Top housing of a grab's hydraulic vane rotator. Datum: its joint with the cam ring, heights upward, angles from the side where the crane's hoses arrive.

- Cam ring: 177 mm across, twelve M10 screws on a 77 mm radius, two 8 mm dowels at 0° and 180°. Its four ramps, from 18° to 61° either side of 0° and 180°, need oil at a radius of 55.5 mm, opposite ramps together.
- Shaft: 50 mm journal to 67, then 40 mm up to 85, in a bronze cup 47 mm across and 16 mm long on a 0.5 mm shim. Its two oil holes at 31 and 53 turn endlessly.
- Crane: four G 1/2 fittings, two for turning, two for the shaft.
- Link: a fork 94 mm wide, 30 mm pin at 112, in 34 mm flanged bushes. At 68° its horns must land on the shoulder.

It carries 34 kN and 32 MPa, outdoors; 400 a year.

Lug, housing and oil manifold in one body make a casting the natural choice. Ductile iron is tough enough for the lug and machines cleanly for seals. Sand moulds suit 400 a year.

The body is 182 mm across. Both sides of the lug are milled flat to 80 mm across from a height of 80 upward, and the bush flanges bring it to 84 mm inside the fork. Facing it only round the bore would not do: the drafted casting is 84.2 mm wide at the pin and 85.6 mm at a height of 85, where the fork ends, so the flanges would lie sunk and the fork would rub on raw iron. Two pads on the shoulder catch the horns.

Two ring channels at 31 and 53 feed the shaft at any angle, between three seal grooves. The bore is 50.2 mm there, so only the seals touch the journal; the cup above guides the shaft.

All four ports lie within 36° of the hose side. Straight drillings link each turning port to two opposite ramps, and plugs close the ends left open. The steep duct to the lower channel starts from a spot face, so its drill does not wander. The joint face is ground and has an O-ring groove.

CAD program (CadQuery, mm):

```python
"""Rotator head."""

import math
import cadquery as cq

LEAD = 1  # lead-in chamfer
DRAFT = 1.5  # of sand castings
BLEND = 3  # inside corners of castings
BREAK = 0.5  # open cut edges are broken before painting
OIL_D = 10
G12 = (20.96, 1.814)
STUD_L, PORT_DEPTH = 12, 18  # threaded stud of a fitting, and the hole for it
RING_Z = 482
RING_H = 28
HEAD_D, HEAD_RIM, HEAD_CONE, HEAD_NECK_D = 182, 40, 58, 112
LUG_W, LUG_R, LUG_FOOT, LUG_PIN_Z = 84, 44, 56, 112  # the standard 84 mm lug for a 30 mm pin
BOLT_R = 77
BOLT_N = 12
DOWEL_D, DOWEL_L = 8, 50
STOP_W, STOP_FOOT, STOP_TOP = 39, (91.65, 34), (84, 52)  # pads on which the link's horns land
FACE_RING_ID = 133
SHAFT_TOP = 595
JOURNAL_D = 50
SWIVEL_BORE = 50.2
CHANNELS, CHANNEL_D, CHANNEL_W = (31, 53), 57, 10.5  # ring channels of the grip, in the head
SWIVEL_SEALS, ROTARY_SEAL_H, ROTARY_SEAL_W = (20, 42, 64), 5.5, 4.2  # grooves for rotary seals
SHIM_T = 0.5
TOP_BUSH_D = 47
TOP_BUSH_L = 16
TOP_BUSH_FLOOR = 3
HEAD_PORTS = [(-30, 24, 88), (30, 24, 88), (-36, 56, 84), (36, 56, 84)]  # crane ports: direction, height over the cam ring, radius of the seat
PORT_BOSS_R, PORT_SEAT_D = 19, 33
MOTOR_PLUGS = [(-88, 22), (88, 11)]  # plugged drillings to the far lobe ports: direction, height
GAUGE_PLUGS = [(-60, 22), (-46, 32)]
PLUG_THREAD, PLUG_CORES, PLUG_SLANT = 12, (42, 42, 14, 14), 3  # depths of the plugs' holes, and what they run through before their slanting mouths are full
DUCT_D, DUCT_Y, FEED_D, VENT_D = 6, 40, 5, 4
DUCT_SPOT_D, DUCT_SPOT_DEPTH = 11, 26  # a spot face in the port's floor, square to the steep duct, starts its drill
KIDNEY_R, KIDNEY_W, KIDNEY_DEPTH, KIDNEY_FROM, KIDNEY_TO = 55.5, 6, 4, 18, 61  # a port over each ramp of the cam
LUG_NIPPLE_Z, LUG_NIPPLE_FACE, LUG_NIPPLE_D = 102, 40, 18
LINK_BUSH_D = 34
LUG_FACE = 40
LUG_FLAT_Z = 80  # the lug's sides are milled flat from here up; the fork ends 5 higher


def polar(r, angle, centre=(0, 0)):
    return (centre[0] + r * math.cos(math.radians(angle)), centre[1] + r * math.sin(math.radians(angle)))


BOLTS = [polar(BOLT_R, (k + 0.5) * 360 / BOLT_N) for k in range(BOLT_N)]
DOWELS = [(-BOLT_R, 0), (BOLT_R, 0)]
HEAD_Z = RING_Z + RING_H


def turned(profile):
    """The solid of revolution of (radius, length) points."""
    return cq.Workplane("XZ").polyline(profile).close().revolve(360, (0, 0, 0), (0, 1, 0)).val()


def drilling(at, way, d, depth, point=118):
    """The room that a drill leaves: full diameter to depth, then its point."""
    tip = d / 2 / math.tan(math.radians(point / 2))
    return turned([(0, -2), (d / 2, -2), (d / 2, depth), (0, depth + tip)]).moved(cq.Plane(at, normal=way).location)


def tapping(at, way, d, pitch, thread, depth):
    """A blind tapped hole: the thread at its major diameter, and the core hole beyond."""
    core = d - pitch
    profile = [(0, -2), (d / 2, -2), (d / 2, thread), (core / 2, thread), (core / 2, depth), (0, depth + 0.3 * core)]
    return turned(profile).moved(cq.Plane(at, normal=way).location)


def inside_corners(part):
    """The sharp inside edges of a casting, which take a fillet."""
    corners = []
    for edge in part.Edges():
        middle = edge.positionAt(0.5)
        n = [face.normalAt(middle) for face in edge.ancestors(part, "Face").Faces()]
        if len(n) == 2 and math.degrees(n[0].getAngle(n[1])) > 15 and part.isInside(middle + (n[0] - n[1]).normalized() * 0.3):
            corners.append(edge)
    return corners


FACE_GROOVE = (FACE_RING_ID / 2, FACE_RING_ID / 2 + 3.4, 1.9)  # inner radius, outer radius, depth
HEAD_GROOVES = [(d, z - width / 2, z + width / 2) for d, width, heights in ((JOURNAL_D + 2 * ROTARY_SEAL_H, ROTARY_SEAL_W, SWIVEL_SEALS), (CHANNEL_D, CHANNEL_W, CHANNELS)) for z in heights]
DOWEL_DEPTH = (DOWEL_L - RING_H) / 2 + 1


def face_groove():
    inner, outer, depth = FACE_GROOVE
    return turned([(inner, -depth), (outer, -depth), (outer, depth), (inner, depth)])


def port_boss(angle, z, seat):
    slope = math.radians(DRAFT)
    plane = cq.Plane(
        origin=(*polar(seat + 2.2, angle), z),
        xDir=(*polar(1, angle + 90), 0),
        normal=(*polar(math.cos(slope), angle), math.sin(slope)),
    )
    outline = (
        cq.Workplane(plane)
        .moveTo(*polar(PORT_BOSS_R, 5))
        .threePointArc((0, PORT_BOSS_R), polar(PORT_BOSS_R, 175))
        .lineTo(-PORT_BOSS_R - 2, -22)
        .lineTo(PORT_BOSS_R + 2, -22)
        .close()
        .val()
    )
    return cq.Solid.extrudeLinear(outline, [], cq.Vector(*polar(35 - seat, angle), 0))


def head_casting():
    """z = 0 lies on the cam ring."""
    lug = (
        cq.Workplane("YZ")
        .moveTo(*polar(LUG_R, 10, (0, LUG_PIN_Z)))
        .threePointArc((0, LUG_PIN_Z + LUG_R), polar(LUG_R, 170, (0, LUG_PIN_Z)))
        .lineTo(-LUG_FOOT, HEAD_RIM)
        .lineTo(LUG_FOOT, HEAD_RIM)
        .close()
        .extrude(LUG_W, both=True)
        .intersect(
            cq.Workplane("XY", origin=(0, 0, HEAD_RIM)).rect(LUG_W + 4, 200).extrude(LUG_PIN_Z + LUG_R, taper=DRAFT)
        )
    )
    lug = lug.edges().filter(lambda e: abs(e.Center().x) > 30 and e.Center().z > HEAD_RIM + 1).fillet(5)

    stops = (
        cq.Workplane("YZ")
        .polyline([(-STOP_FOOT[0], STOP_FOOT[1]), STOP_FOOT, STOP_TOP, (-STOP_TOP[0], STOP_TOP[1])])
        .close()
        .extrude(STOP_W, both=True)
        .intersect(
            cq.Workplane("XY", origin=(0, 0, STOP_FOOT[1]))
            .rect(STOP_W, 2 * HEAD_D)
            .extrude(STOP_TOP[1] - STOP_FOOT[1], taper=15)
        )
        .intersect(cq.Workplane(obj=cq.Solid.makeCone(HEAD_D / 2 + 0.3, HEAD_D / 2 - 1.2, 1.5 * HEAD_RIM)))
    )

    section = (
        cq.Sketch()
        .polygon([(0, 0), (HEAD_D / 2 + 0.5, 0), (HEAD_D / 2 - 0.5, HEAD_RIM), (HEAD_NECK_D / 2 - 8, HEAD_CONE + 4), (0, HEAD_CONE + 4), (0, 0)])
        .vertices(">>X[-2]")
        .fillet(6)
    )
    head = cq.Workplane("XZ").placeSketch(section).revolve(360, (0, 0, 0), (0, 1, 0)).union(lug)
    for port in HEAD_PORTS[2:]:
        head = head.union(cq.Workplane(obj=port_boss(*port)))
    head = head.newObject(inside_corners(head.solids().val())).fillet(BLEND)
    return head.union(stops)


HEAD_BORE_DEPTH = SHAFT_TOP - HEAD_Z + TOP_BUSH_FLOOR + SHIM_T
TOP_BUSH_Z = HEAD_BORE_DEPTH - SHIM_T - TOP_BUSH_L
KIDNEYS = [start + half for half in (0, 180) for start in (KIDNEY_FROM, -KIDNEY_TO)]


def kidney(start):
    end = start + KIDNEY_TO - KIDNEY_FROM
    middle = (start + end) / 2
    inner, outer = KIDNEY_R - KIDNEY_W / 2, KIDNEY_R + KIDNEY_W / 2
    return (
        cq.Workplane("XY")
        .moveTo(*polar(outer, start))
        .threePointArc(polar(outer, middle), polar(outer, end))
        .threePointArc(polar(KIDNEY_W / 2, end + 90, polar(KIDNEY_R, end)), polar(inner, end))
        .threePointArc(polar(inner, middle), polar(inner, start))
        .threePointArc(polar(KIDNEY_W / 2, start - 90, polar(KIDNEY_R, start)), polar(outer, start))
        .close()
        .extrude(KIDNEY_DEPTH)
    )


def spot(r, angle, z):
    return cq.Vector(*polar(r, angle), z)


def duct(mouth, end, d, beyond=0):
    """Mouth, direction, diameter and depth of a straight drilling."""
    return mouth, (end - mouth).normalized(), d, round((end - mouth).Length) + beyond


def between(a, b, share):
    return a + (b - a) * share


def motor_line(side, plug, port):
    """From a crane port across the near lobe port, then from a plug past the shaft to the one opposite: the two ducts, and where they pass over those ports."""
    mouth, far = spot(HEAD_D / 2, *plug), spot(KIDNEY_R, -side * (179 - KIDNEY_FROM), plug[1])
    corner = between(mouth, far, (side * DUCT_Y - mouth.y) / (far.y - mouth.y))
    angle, z, seat = port
    start = cq.Vector((seat - DUCT_Y * abs(polar(1, angle)[1])) / polar(1, angle)[0], side * DUCT_Y, z)
    near = between(start, corner, (start.x - math.sqrt(KIDNEY_R**2 - DUCT_Y**2)) / (start.x - corner.x))
    return [duct(start, corner, DUCT_D, 1), duct(mouth, far, DUCT_D, 2)], [near, far]


MOTOR_LINES = [motor_line(*line) for line in zip((-1, 1), MOTOR_PLUGS, HEAD_PORTS)]
FEEDS = [feed for _, feeds in MOTOR_LINES for feed in feeds]
GRIP_DUCTS = [duct(spot(seat, angle, z + lift), spot(CHANNEL_D / 2, angle, channel - drop), OIL_D, 2) for (angle, z, seat), channel, (lift, drop) in zip(HEAD_PORTS[2:], CHANNELS, ((3, 0.8), (0, 0)))]
DUCT_SPOT = (*GRIP_DUCTS[0][:2], DUCT_SPOT_D, DUCT_SPOT_DEPTH)
PORT_DUCTS = [ducts[0] for ducts, _ in MOTOR_LINES] + GRIP_DUCTS
GAUGE_POINTS = [mouth + way * (depth * 0.55) for mouth, way, _, depth in PORT_DUCTS[::2]]
PLUG_DUCTS = [ducts[1] for ducts, _ in MOTOR_LINES] + [duct(spot(HEAD_D / 2, *plug), point, VENT_D) for plug, point in zip(GAUGE_PLUGS, GAUGE_POINTS)]
PLUG_HOLES = [(mouth - way * PLUG_SLANT, way, 10, 1, PLUG_THREAD + PLUG_SLANT, core + PLUG_SLANT) for (mouth, way, _, _), core in zip(PLUG_DUCTS, PLUG_CORES)]


def inward(angle):
    return (*polar(-1, angle), 0)


head = head_casting().faces("<Z").edges().chamfer(BREAK)
head = head.cut(turned([(0, 0), (SWIVEL_BORE / 2 + 0.5, 0), (SWIVEL_BORE / 2, 0.5), (SWIVEL_BORE / 2, TOP_BUSH_Z),
                        (TOP_BUSH_D / 2, TOP_BUSH_Z), (TOP_BUSH_D / 2, HEAD_BORE_DEPTH), (0, HEAD_BORE_DEPTH)]))
for d, low, high in HEAD_GROOVES:
    head = head.cut(turned([(0, low), (d / 2, low), (d / 2, high), (0, high)]))
head = head.cut(face_groove())
for start in KIDNEYS:
    head = head.cut(kidney(start))
for x, y in BOLTS:
    head = head.cut(tapping((x, y, 0), (0, 0, 1), 10, 1.5, 21, 25))
for x, y in DOWELS:
    head = head.cut(drilling((x, y, 0), (0, 0, 1), DOWEL_D + 0.03, DOWEL_DEPTH))
for angle, z, seat in HEAD_PORTS:
    head = head.cut(drilling((*polar(seat + 10, angle), z), inward(angle), PORT_SEAT_D, 10, 180))
    head = head.cut(tapping((*polar(seat, angle), z), inward(angle), *G12, STUD_L + 3, PORT_DEPTH + 2))
for hole in PLUG_HOLES:
    head = head.cut(tapping(*hole))
head = head.cut(drilling(*DUCT_SPOT, 180))
for hole in PORT_DUCTS + PLUG_DUCTS:
    head = head.cut(drilling(*hole))
for feed in FEEDS:
    head = head.cut(drilling((feed.x, feed.y, 0), (0, 0, 1), FEED_D, round(feed.z)))
# grease comes down to the top bush from between the lug's bushes, and what weeps past the top seal leaves there
head = head.cut(drilling((0, 0, HEAD_BORE_DEPTH), (0, 0, 1), VENT_D, LUG_PIN_Z - HEAD_BORE_DEPTH - 10))
head = head.cut(cq.Workplane("YZ", origin=(0, 0, LUG_PIN_Z)).circle(LINK_BUSH_D / 2).extrude(LUG_W, both=True))
for side in (-1, 1):
    # flat wherever the fork swings, so that it meets only the bush flanges
    head = head.cut(
        cq.Workplane("XY", origin=(side * (LUG_FACE + 5), 0, LUG_FLAT_Z))
        .box(10, 2 * LUG_FOOT, 2 * LUG_R, centered=(True, True, False))
    )
    head = head.cut(
        cq.Solid.makeCone(
            LINK_BUSH_D / 2 + LEAD,
            LINK_BUSH_D / 2 - LEAD,
            2 * LEAD,
            cq.Vector(side * LUG_FACE, 0, LUG_PIN_Z),
            cq.Vector(-side, 0, 0),
        )
    )
head = head.cut(drilling((0, -LUG_FOOT, LUG_NIPPLE_Z), (0, 1, 0), LUG_NIPPLE_D, LUG_FOOT - LUG_NIPPLE_FACE, 180))
head = head.cut(tapping((0, -LUG_NIPPLE_FACE, LUG_NIPPLE_Z), (0, 1, 0), 10, 1, 8, 12))
head = head.cut(drilling((0, -LUG_NIPPLE_FACE, LUG_NIPPLE_Z), (0, 1, 0), DUCT_D, LUG_NIPPLE_FACE - 6))

result = head
```
